A drone's speed controller sits in a case with an open side of 168 x 92 mm, screwed to the flat side of an arm tip in the rotor's downwash; this part closes the case and holds it off the arm, so that air also passes behind. Measured from the inner pair of M4 screws, which are 76 mm apart, the outer pair is 155 mm away, and the arm has a lead window from 69 to 130 mm, 42 mm high and centred between the screws. A 2 mm foam gasket seals the case and another the window, each to be squeezed by 30% and no more, while the screws stay tight in rain, dust and vibration. 4,000 are needed a year.

Screws that clamp through foam work loose, so metal must meet metal at each one. Four hollow feet do this. Toward the case they stand 1.4 mm proud, which sets the 2 mm gasket to exactly 30% squeeze; toward the arm they stand 3 mm proud and leave an air gap of that height.

Round the lead window a 4 mm wide neck bridges the gap. It ends 1.4 mm short of the arm, so the second gasket gets the same squeeze.

At 4,000 a year I die-cast it in A380, with a 2 mm plate. Feet, neck, window and holes all point in the die's direction and have draft, 6 degrees at neck and window, so the part needs no machining. It is painted against fertiliser over a thin conversion coat, but the end faces of the feet are masked and keep only that coat, and so does the case wherever the screws clamp it: paint there would creep and let the screws work loose. The faces under both gaskets are masked too, on the case as well: 0.06 mm of paint on each would leave the case's gasket only 1.28 mm, a squeeze of 36%.

The part in build123d (millimetres):

```python
"""Controller back. Closes the case, and stands it off the mount on four feet, so that the rotor's air passes behind it too.

x runs outward along the arm from the rotor's axis, so the inner screws are at x = -264. z points to the case: the plate's inner face is z = 0, and the arm's flat side (the mount) is z = -5.
"""

from build123d import *

CLEAR = {3: 3.4, 4: 4.5, 5: 5.5, 6: 6.6, 8: 9, 10: 11}
CUT = Mode.SUBTRACT
BASE = (Align.CENTER, Align.CENTER, Align.MIN)
X = Vector(1, 0, 0)
Z = Vector(0, 0, 1)
BOTH = (1, -1)
FORGE_DRAFT = 3
MOUNT_WINDOW = (-195, -134, -21, 21, 10)
ESC_X = (-271, -116)
ESC_HALF = 46
ESC_Z = (1.4, 28)
CORE_DRAFT = 3
ESC_BACK, ESC_STANDOFF, ESC_NECK = 2, 5, 4  # the back cover; from the mount to its inner face
ESC_FOOT = 8
ESC_SCREWS = (-264, -109, 38)
ESC_BASE, ESC_FEET = (ESC_X[0], ESC_SCREWS[1] + 6, -ESC_HALF, ESC_HALF, 7), [(x, k * ESC_SCREWS[2]) for x in ESC_SCREWS[:2] for k in BOTH]


def on_z(z):
    return Plane.XY.offset(z)


def outline(points, r=0, mode=Mode.ADD):
    """A polygon whose corners have the radius r, or the one that a point gives as its third number."""
    if sum(a[0] * b[1] - a[1] * b[0] for a, b in zip(points, [*points[1:], points[0]])) < 0:
        points = points[::-1]
    face = Face(Wire.make_polygon([p[:2] for p in points]))
    for p in points:
        if radius := p[2] if len(p) > 2 else r:
            face = face.fillet_2d(radius, [face.vertices().sort_by_distance((*p[:2], 0))[0]])
    add(face, mode=mode)


def cones(spots, way, d0, d1, length, mode=Mode.ADD):
    with Locations(*(Plane(tuple(p), z_dir=way) for p in spots)):
        Cone(d0 / 2, d1 / 2, length, align=BASE, mode=mode)


def drafted(plane, points, high, edge=0, both=False, draft=FORGE_DRAFT, mode=Mode.ADD):
    """A block that leaves a die: it narrows from its outline on that plane, and its top edge is rounded if `edge` gives a radius."""
    with BuildPart(mode=Mode.PRIVATE) as part:
        with BuildSketch():
            outline(points)
        extrude(amount=high, taper=draft)
        if edge:
            fillet(part.edges().group_by(Axis.Z)[-1], edge)
        if both:
            mirror(about=Plane.XY)
    add(plane * part.part, mode=mode)


def box_outline(u0, u1, v0, v1, r):
    return [(u0, v0, r), (u1, v0, r), (u1, v1, r), (u0, v1, r)]


def neck_outline():
    return [v + k * ESC_NECK for v, k in zip(MOUNT_WINDOW, (-1, 1, -1, 1, 1))]


under = Plane((0, 0, -ESC_BACK), x_dir=X, z_dir=-Z)
with BuildPart() as part:
    drafted(on_z(-ESC_BACK), box_outline(*ESC_BASE), ESC_BACK, draft=CORE_DRAFT)
    drafted(under, box_outline(*neck_outline()), ESC_STANDOFF - ESC_BACK - ESC_Z[0], draft=2 * CORE_DRAFT)
    cones([(*p, 0) for p in ESC_FEET], Z, ESC_FOOT + 0.3, ESC_FOOT, ESC_Z[0])
    cones([(*p, -ESC_BACK) for p in ESC_FEET], -Z, ESC_FOOT + 3, ESC_FOOT + 2, ESC_STANDOFF - ESC_BACK)
    drafted(on_z(-ESC_STANDOFF), box_outline(*MOUNT_WINDOW), ESC_STANDOFF, draft=2 * CORE_DRAFT, mode=CUT)
    cones([(*p, -ESC_STANDOFF) for p in ESC_FEET], Z, CLEAR[4] + 0.9, CLEAR[4], ESC_STANDOFF + ESC_Z[0], CUT)

result = part.part
```
